The lifting arm of a glazing machine is a square steel tube, 100 x 100 mm with a 4 mm wall and 8 mm outer corner radii, and both its sawn ends need closing. The closure carries no working load but must keep out site dirt and survive knocks. It is fitted before 10 mm plates are welded to the tube's left and right faces and run on past its ends, so nothing may stand out beyond those faces. The finished arm is powder coated and baked. With two ends to an arm, the shop needs 80 pieces a year.

A flat plate welded on the end is the simplest closure: plastic plugs wouldn't survive the baking oven. I cut it by laser from 3 mm mild steel, which is thick enough to weld to a 4 mm wall without burning away.

The plate is 96 mm square, so its edge falls on the middle of the tube's wall. It rests on 2 mm of wall all round, and the other 2 mm forms a ledge for the fillet weld, which then stays inside the tube's faces. The 6 mm corner radius follows the same line. A 6 mm hole in the middle lets hot air out during welding and baking; in a sealed tube it would blow through the last of the weld. The hole stays open afterwards, so a little fine dust can still get in.

CAD program (CadQuery, mm):

```python
"""Beam cap."""

import cadquery as cq

BEAM = 100
BEAM_WALL = 4
BEAM_CAP_T = 3

result = (
    cq.Workplane("XY")
    .rect(BEAM - BEAM_WALL, BEAM - BEAM_WALL)
    .extrude(BEAM_CAP_T)
    .edges("|Z")
    .fillet(6)
    .faces(">Z")
    .workplane()
    .hole(6)  # vent
)
```
